- A short limb link for a posable toy: it hinges on a bar at one end and takes a plug-in claw, horn or lower leg at the other.
- Datum: the bar's axis, along y; the limb runs along +x.
- The bar is 3.2 across, free for 3.5 between two cheeks that reach 2.1 around it. The link is pushed on by hand toward −x.
- The plug-in parts have round shanks, 3.2 across and up to 6.5 long, on the x axis. They must twist, stay where set, and pull out by hand.
- The shank's entry must lie within 13 of the bar.
- A foot turns the link about the bar with up to 4 N mm. The pose must still hold after 500 changes.
- 350,000 a year.

Both ends must turn and hold without any added part, so both rely on the spring of the plastic. ABS suits this, and at 350,000 a year an eight-cavity mould does too.

The clip is 3.3 wide and 5.4 across, with a 3.12 seat and a 3.04 throat that snaps over the bar. I estimate 6 N mm at the loosest, to be tested. A neck 2.9 high leads to the barrel, which starts 4.3 out, clear of the cheeks.

The bore is 6.6 deep and oval, 3.14 by 3.4. A round 3.14 bore would have to stretch all round by 1.9 %, near yield. The oval bears on two sides, between flats 5 apart on the 5.5 barrel, and its wall bends. The mouth flares by 0.2 a side to lead the shank in.

A long, thin core pin forms the bore. A second pin steadies it near the floor and leaves the 1.5 hole in one flat.

CAD program (build123d, mm):

```python
"""Clip sleeve."""

from build123d import *

LEAD_IN = 0.3
EDGE = 0.15
SEAT_D = 3.12  # a clip is 0.08 tight on its bar
THROAT = 3.04  # catches by 0.16: the fingers bear 31 MPa as the bar passes, three quarters of the yield stress
BORE = (3.14, 3.4)  # oval, 0.06 tight between the flats: the sleeve springs round a shank
CLIP_D = 5.4
CLIP_W = 3.3
CLIP_LIP = 1.7  # from the seat's centre to the fingertips
VENT_D = 1.5
SLEEVE_D = 5.5
SLEEVE_FLATS = 5
SLEEVE_START = 4.3
SLEEVE_END = 11.8
MOUTH_FLARE = 0.2
BORE_FLOOR = 0.9
VENT_FROM_FLOOR = 0.9
NECK_H = 2.9


def arcs(part, radius):
    return [e for e in part.edges().filter_by(GeomType.CIRCLE) if abs(e.radius - radius) < 0.005]


def clip_seat(reach):
    """The seat and throat of a clip whose fingers point along +x and end at reach."""
    with BuildSketch() as seat:
        Circle(SEAT_D / 2)
        lip, flare = THROAT / 2, THROAT / 2 + LEAD_IN
        Polygon((0, -lip), (reach - 2 * LEAD_IN, -lip), (reach, -flare), (reach + 1, -flare), (reach + 1, flare), (reach, flare), (reach - 2 * LEAD_IN, lip), (0, lip), align=None)
    return seat.sketch


def barrel(start, flats):
    """A sleeve's barrel; flats is the axis that its two flats face."""
    with BuildSketch(Plane.YZ.offset(start)) as section:
        Circle(SLEEVE_D / 2)
        Rectangle(SLEEVE_FLATS, SLEEVE_D + 1, rotation=0 if flats == "y" else 90, mode=Mode.INTERSECT)
    extrude(section.sketch, SLEEVE_END - start)


def oval(flats, grow=0):
    """The section of a bore, narrowest between the barrel's flats."""
    with BuildSketch(mode=Mode.PRIVATE) as section:
        Ellipse(BORE[0] / 2 + grow, BORE[1] / 2 + grow, rotation=0 if flats == "y" else 90)
    return section.face()


def bore(start, flats):
    """The seat for a 3.2 shank, with its lead-in, in a barrel that begins at start."""
    floor, throat, mouth = (Plane.YZ.offset(x) for x in (start + BORE_FLOOR, SLEEVE_END - LEAD_IN, SLEEVE_END))
    with BuildPart() as seat:
        extrude(floor * oval(flats), throat.origin.X - floor.origin.X)
        loft([throat * oval(flats), mouth * oval(flats, MOUTH_FLARE)], ruled=True)
    return seat.part


def vent(start, plane):
    """The hole in one flat, left by the pin that steadies the bore's core."""
    with BuildSketch(plane) as hole:
        with Locations((start + BORE_FLOOR + VENT_FROM_FLOOR, 0)):
            Circle(VENT_D / 2)
    extrude(hole.sketch, SLEEVE_D, mode=Mode.SUBTRACT)


with BuildPart() as sleeve:
    barrel(SLEEVE_START, "y")
    fillet(sleeve.edges(), EDGE)
    with BuildSketch(Plane.XZ):
        Circle(CLIP_D / 2)
        Rectangle(SLEEVE_START, NECK_H, align=(Align.MIN, Align.CENTER))
        with Locations((-CLIP_LIP, 0)):
            Rectangle(CLIP_D, CLIP_D, align=(Align.MAX, Align.CENTER), mode=Mode.SUBTRACT)
        add(clip_seat(CLIP_LIP), rotation=180, mode=Mode.SUBTRACT)
    extrude(amount=CLIP_W / 2, both=True)
    fillet([e for e in arcs(sleeve, CLIP_D / 2) if e.center().X < CLIP_D / 2], EDGE)
    add(bore(SLEEVE_START, "y"), mode=Mode.SUBTRACT)
    vent(SLEEVE_START, Plane.XZ)

result = sleeve.part
```
